An electrician isolates a cabinet by putting a loose bar into a hub and turning it half a turn. Design that hub; it also shows by its direction which state the switch is in.

Datum is the hub's back, 1.5 mm in front of a flat panel. A 20 mm shaft stands out 20 mm from this plane, with a 6 mm cross hole 10 mm from its end. The bar is 16 mm in diameter and 405 mm long, with a 28 mm grip at the outer end. When it points up, the hand is in front of lamps that stand 12.5 mm in front of the datum, 360 mm above the axis. On the way it passes a knob 24.5 mm in front, 196 mm above. Leave the fingers 30 mm at the lamps.

Title strips on the panel begin 70 mm from the axis. The worst torque is 75 N m. Indoors, bare hands, 400 a year.

The hub has to point, hold a bar and bear 75 N m, in a shape no single bar stock gives. Investment casting in stainless steel makes pointer and socket block in one piece. Only the bore, the cross hole and the tilted socket are machined, and polishing finishes it.

The pointer is a lens 44 mm wide. Its sharper tip reaches 66 mm from the axis, which leaves more than 3 mm to the title strips. Its outline alone wouldn't show the state safely: half a turn swaps its two ends, and they differ only in their radii of 2 and 8 mm and in 5 mm of reach, so a closed switch could be read as isolated. The block's front therefore has a cast groove 3 mm wide and 1 mm deep, from 12 to 32 mm from the axis toward the sharper end, filled with red paint after polishing. On the lens, the block would hide it from an eye above the hub when that end points down; here it is seen in both states, and 4 mm of metal stay between it and the socket. The block on the lens is 27 mm wide and rises to 48 mm.

The socket is 16.5 mm wide and 65 mm deep, and leans the bar outward by 5 degrees. At the lamps the bar's axis is then about 63 mm in front of the datum, which leaves some 36 mm behind a 28 mm grip.

The shaft's bore is 20.5 mm deep; at least 2 mm of metal stay between it and the socket. A 6 mm cross pin carries the torque: 75/0.020 = 3,750 N on each side of the shaft.

CAD program (CadQuery, mm):

```python
"""Operating hub. A pointer, and in front of it a blind socket that leans the handle outward, so that the hand clears the lamps."""

import cadquery as cq

HANDLE_D = 16
SHAFT_D = 20
PIN_D = 6
KNOB_PIN = 10
KNOB_BORE = 20.5
SOCKET_D = HANDLE_D + 0.5
POINTER, POINTER_TIP, SOCKET = (44, 136, 20), 6, (27, 76, 48)
SOCKET_Z, SOCKET_DEPTH, SOCKET_LEAN = 35, 65, 5
MARK, MARK_Y = (3, 1), (12, 32)  # groove for red paint: width and depth, and its ends from the axis


def hub_casting():
    """A lens-shaped pointer, crowned toward its middle, under the block for the handle."""
    w, tip, high = POINTER[0] / 2, POINTER[1] / 2, POINTER[2]
    lens = (
        cq.Workplane("XY")
        .polyline([(0, -tip), (w, -tip / 2), (w, tip / 2), (0, tip), (-w, tip / 2), (-w, -tip / 2)])
        .close()
        .extrude(high)
        .edges("|Z and >Y").fillet(2)
        .edges("|Z and <Y").fillet(8)
        .edges("|Z and (<X or >X)").fillet(80)
    )
    crown = (
        cq.Workplane("YZ")
        .polyline([(-tip, 0), (tip, 0), (tip, POINTER_TIP), (0, high), (-tip, POINTER_TIP)])
        .close()
        .extrude(POINTER[0], both=True)
        .edges(">Z").fillet(80)
    )
    block = (
        cq.Workplane("XY", origin=(0, 0, POINTER_TIP))
        .rect(SOCKET[0], SOCKET[1])
        .extrude(SOCKET[2] - POINTER_TIP)
        .edges("|Z").fillet(6)
    )
    # the seam where the block stands on the crown
    x, y = SOCKET[0] / 2 + 1, SOCKET[1] / 2 + 1
    seam = cq.selectors.BoxSelector((-x, -y, POINTER_TIP + 1), (x, y, high), boundingbox=True)
    # tells the sharper end from the other, which half a turn puts in its place
    mark = (
        cq.Workplane("XY", origin=(0, sum(MARK_Y) / 2, SOCKET[2] - MARK[1]))
        .slot2D(MARK_Y[1] - MARK_Y[0], MARK[0], 90)
        .extrude(MARK[1] + 1)
    )
    return (
        lens.intersect(crown)
        .union(block)
        .edges(seam).fillet(2)
        .faces(">Z").edges().fillet(4)
        .cut(mark)
    )


r = SOCKET_D / 2
socket = (
    cq.Workplane("XZ")
    .polyline([(0, -2), (r, -2), (r, SOCKET_DEPTH), (0, SOCKET_DEPTH + 0.6 * r)])
    .close()
    .revolve(360, (0, 0), (0, 1))
    .rotate((0, 0, 0), (1, 0, 0), 90 + SOCKET_LEAN)
    .translate((0, SOCKET[1] / 2, SOCKET_Z))
)
shaft = cq.Workplane("XY").circle(SHAFT_D / 2).extrude(KNOB_BORE)
pin = (
    cq.Workplane("YZ", origin=(0, 0, KNOB_PIN))
    .circle(PIN_D / 2)
    .extrude(POINTER[0] / 2 + 1, both=True)
)

result = hub_casting().cut(shaft).cut(socket).cut(pin)
```
